Around the housing of a plug-in transceiver, a thin skin has to close the seam between body and cover and pass heat to the sheet-metal cage that it slides into, at 0 to 70 °C. Sizes are in mm, x from the module's stop face: the housing is 13.35 x 8.35 with 0.15 corners, the finished section is 13.55 x 8.55, and the skin must fit between a lug ending at x 5.05 and a shoulder at x 41.1, over a spring clip's band that lies flush with the housing from x 5.2 to 8.3. On the latch side it must leave free a raised face 10.7 wide up to x 36.8 and a card opening 11.9 wide behind that; each side wall has a recess 0.05 deep, x 10.0 to 38.7 and 5.55 high, starting 1.25 from the housing's face opposite the latch, for a 0.05 label on the skin, and 500,000 are needed a year.

The section leaves exactly 0.1 a side, so the part is 0.1 stainless strip, 304, from a progressive die. It is one open wrap with four folds, made a little past square so that it hugs the housing.

- Two lips close over the latch side. Their edges are 10.8 apart along the raised face, 0.05 clear of it on each side, and widen to 12.0 beside the card opening.
- To go on, the lips must pass a housing 13.35 wide, so each side springs out by (13.35 - 10.8) / 2 = 1.3. Thin strip allows that, and no screws or adhesive are needed.
- It runs from x 5.1 to 41.0, with 0.05 and 0.1 of play between its stops.
- The side panels are embossed 0.05 deep into the housing's recesses, so a label lies flush and does not scrape in the cage.

The part in CadQuery (millimetres):

```python
"""Jacket."""

import cadquery as cq

WIDTH = 13.55
HEIGHT = 8.55
LOW = 1.4
TOP, MID = LOW + HEIGHT, LOW + HEIGHT / 2
OPEN_X = 36.8
JACKET_T, JACKET_X, LIP_Y = 0.1, (5.1, 41.0), (5.4, 6.0)
LIP = [(JACKET_X[0], LIP_Y[0]), (OPEN_X - 0.6, LIP_Y[0]), (OPEN_X, LIP_Y[1]), (JACKET_X[1], LIP_Y[1])]
PANEL_X, PANEL_Z, PANEL_H, PANEL_R = (10.1, 38.6), (2.85, 8.2), 0.05, 0.4
SHELL_W = WIDTH - 2 * JACKET_T
SHELL_Z = LOW + JACKET_T, TOP - JACKET_T


def window(u, v, radius):
    """A rounded rectangle between the limits u and v."""
    return (
        cq.Sketch()
        .push([(sum(u) / 2, sum(v) / 2)])
        .rect(u[1] - u[0], v[1] - v[0])
        .reset()
        .vertices()
        .fillet(radius)
    )


def centred(width, at=0):
    return at - width / 2, at + width / 2


def widened(span, by):
    return span[0] - by, span[1] + by


def symmetric(points):
    """A plan outline from its half on +y."""
    return [(x, -y) for x, y in points] + points[::-1]


length = JACKET_X[1] - JACKET_X[0]
end = cq.Workplane("YZ", origin=(JACKET_X[0], 0, 0))
bore = end.placeSketch(window(centred(SHELL_W), SHELL_Z, JACKET_T)).extrude(length, combine=False)
opening = cq.Workplane("XY", origin=(0, 0, MID)).polyline(symmetric(LIP)).close().extrude(HEIGHT)
jacket = (
    end.placeSketch(window(centred(WIDTH), (LOW, TOP), 2 * JACKET_T))
    .extrude(length, combine=False)
    .cut(bore)
    .cut(opening)
)

# Sunk side panels
panel = (
    cq.Workplane("XZ", origin=(0, SHELL_W / 2, 0))
    .placeSketch(
        window(widened(PANEL_X, PANEL_H), widened(PANEL_Z, PANEL_H), PANEL_R + PANEL_H),
        window(PANEL_X, PANEL_Z, PANEL_R).moved(cq.Location(cq.Vector(0, 0, PANEL_H))),
    )
    .loft(ruled=True)
)
recess = panel.translate((0, JACKET_T, 0))
jacket = (
    jacket.union(panel)
    .cut(recess)
    .union(panel.mirror("XZ"))
    .cut(recess.mirror("XZ"))
)

result = jacket
```
